This part keeps a toy quadcopter's cell in place and carries the flight board above it. The cell is loaded from below and must have 1 mm to swell.

Datum: the hatch's top face at the cell's centre, y aft, mm. The cell is 39 long (y), 19 wide and 7 high, and lies on the hatch, under a 12×3 foam pad. The body's floor is at z 0.95, open within x ±11.1. Hatch rails inside that opening rise to z 2.05. Hooks, 3 long, reach x ±12.3 at y −22.5, −9.5, 3.5 and 16.5, and slide 3.3 aft.

Two body bosses at (±13.4, 0) end at z 8 and take 1.2 screws. The board's underside is at z 14. Its grommets sit at (±9, ±12.5), with 2.8 bores and 0.7 lips on a 0.8 board; two on a diagonal take 1.4 screws with wide heads. 200,000 a year.

A flat roof 0.95 mm thick sits on the two bosses at z 8, which gives the 7 mm cell its millimetre to swell. Two large windows take weight out of it.

Four legs guide the cell's sides with 0.4 mm each. They stand on the floor at y −14.5 and 10.5, where no hook passes as the hatch slides. Tabs at both ends leave the cell 39.8 mm of length.

Four posts lift the board. Each ends in a 2.8 mm pin, 2 mm high, inside the grommet. The free grommet is 2.2 mm high, so the screw head stops on the pin after squeezing the two lips by 0.2 mm in 1.4, or 14 %. The board stays soft-mounted however hard the screw is driven. The posts are cored from below to keep their walls even.

All of this draws in one direction, so it is a plain two-part ABS moulding.

The part in build123d (millimetres):

```python
"""Battery holder, in the whole craft's coordinates: the brief's datum lies at (0, 16.5, 17.5), with the axes the same way round."""

from math import hypot, radians, tan
from build123d import *

WALL = 0.95
PLATE = 1.05
DRAFT = 1
PIN_DRAFT = 0.6
BELLY = 17.5
FLOOR = BELLY + WALL
CELL_Y = 16.5
BAY_L, BAY_W, BAY_H = 39.8, 19.8, 8  # the height leaves the pouch 1 mm to swell
HATCH_GAP = 0.15
HATCH_LAP = 1.2
HATCH_W = BAY_W + 2 * (PLATE + HATCH_GAP)
HOOK_T = 1
HOOK_PLAY = 0.1
HOOK_TOP = FLOOR + HOOK_PLAY + HOOK_T
HOLDER_TOP = BELLY + BAY_H + WALL
HOLDER_SCREW, HOLDER_LEG_Y = (13.4, CELL_Y), (2, 27)
BOARD_T = 0.8
FLIGHT_Z = 31.5
MOUNT_X, MOUNT_Y = 9, (4, 29)
MOUNT_D = 4.2
MOUNT_PIN_H = 2
MOUNT_Z = FLIGHT_Z + (BOARD_T - MOUNT_PIN_H) / 2  # the pin in the grommet stops the screw at 14 % squeeze
SMALL_CLEAR = 1.4
BOSS_D = 2.8
PIVOT_PILOT = 1.1
SIDES = (1, -1)


def lean(height, draft=DRAFT):
    return abs(height) * tan(radians(draft))


def rectangle(x0, x1, y0, y1):
    return [(x0, y0), (x1, y0), (x1, y1), (x0, y1)]


def inset(points, by):
    """An anticlockwise polygon with its edges moved inward; edge k ends at point k."""
    by = by if isinstance(by, list) else [by] * len(points)
    lines = []
    for k, (x, y) in enumerate(points):
        dx, dy = x - points[k - 1][0], y - points[k - 1][1]
        a, b = -dy / hypot(dx, dy), dx / hypot(dx, dy)
        lines.append((a, b, a * x + b * y + by[k]))
    return [((c * e - b * f) / (a * e - b * d), (a * f - c * d) / (a * e - b * d)) for (a, b, c), (d, e, f) in zip(lines, lines[1:] + lines[:1])]


def between(lower, z0, upper, z1):
    """The flat-sided solid between two polygons with parallel edges."""
    a, b = ([(x, y, z) for x, y in points] for points, z in ((lower, z0), (upper, z1)))
    facets = [a, b, *([a[k - 1], a[k], b[k], b[k - 1]] for k in range(len(a)))]
    return Solid(Shell([Face(Wire.make_polygon(corners)) for corners in facets]))


def slab(points, z0, z1, draft=0):
    """A polygon at z0 drawn to z1, narrowing by the draft."""
    return between(points, z0, inset(points, lean(z1 - z0, abs(draft)) * (1 if draft > 0 else -1)), z1)


def pin(at, z0, z1, d, draft=PIN_DRAFT):
    """A round pin of diameter d at z0, drawn to z1."""
    base = Plane((*at, z0), x_dir=(1, 0, 0), z_dir=(0, 0, z1 - z0))
    if not draft:
        return Solid.make_cylinder(d / 2, abs(z1 - z0), base)
    return Solid.make_cone(d / 2, d / 2 - (z1 - z0) * (1 if z1 > z0 else -1) * tan(radians(draft)), abs(z1 - z0), base)


def pair(*shapes):
    return [copy for shape in shapes for copy in (shape, shape.mirror(Plane.YZ))]


def board_mounts():
    """Places of the flight board's grommets; one diagonal has screws, the other pins."""
    return [(side * MOUNT_X, y, side == (1 if y == MOUNT_Y[0] else -1)) for y in MOUNT_Y for side in SIDES]


half, front, rear, roof, reach = BAY_W / 2, CELL_Y - BAY_L / 2, CELL_Y + BAY_L / 2, HOLDER_TOP - WALL, HATCH_W / 2 + HATCH_LAP
with BuildPart() as holder:
    with BuildSketch(Plane.XY.offset(roof)):
        with Locations((0, CELL_Y)):
            RectangleRounded(2 * MOUNT_X + MOUNT_D + 0.4, BAY_L + 2, 0.5)
            SlotCenterToCenter(2 * HOLDER_SCREW[0], 4)
        with Locations(*((0, y) for y in HOLDER_LEG_Y)):
            Rectangle(2 * reach, 2)
        with Locations((0, CELL_Y)):
            with GridLocations(0, BAY_L / 2, 1, 2):
                RectangleRounded(2 * MOUNT_X - MOUNT_D - 0.4, BAY_L / 2 - 3, 2, mode=Mode.SUBTRACT)
            with GridLocations(2 * HOLDER_SCREW[0], 0, 2, 1):
                Circle(SMALL_CLEAR / 2, mode=Mode.SUBTRACT)
    extrude(amount=WALL)
    # legs guide the cell and stand on the hatchway's rim, clear of the hatch's rails; end tabs locate the cell
    for y in HOLDER_LEG_Y:
        add(pair(slab(rectangle(half, reach, y - 0.52, y + 0.52), roof, HOOK_TOP + 0.3, PIN_DRAFT), slab(rectangle(HATCH_W / 2, reach - 0.1, y - 0.46, y + 0.46), HOOK_TOP + 0.3, FLOOR)))
    for y in (front - 1, rear):
        add(pair(slab(rectangle(5, 8, y, y + 1), roof, roof - 5, PIN_DRAFT)))
    for x, y, _ in board_mounts():
        add(pin((x, y), MOUNT_Z, HOLDER_TOP - WALL / 2, MOUNT_D, -PIN_DRAFT))
        post = pin((x, y), MOUNT_Z, MOUNT_Z + MOUNT_PIN_H, BOSS_D, 0)
        add(post.chamfer(0.2, None, post.edges().group_by(Axis.Z)[-1]))
        add(pin((x, y), roof, MOUNT_Z - WALL, MOUNT_D - 2 * WALL + 0.1), mode=Mode.SUBTRACT)
        add(pin((x, y), MOUNT_Z + MOUNT_PIN_H, MOUNT_Z - WALL, PIVOT_PILOT, 0), mode=Mode.SUBTRACT)

result = holder.part
```
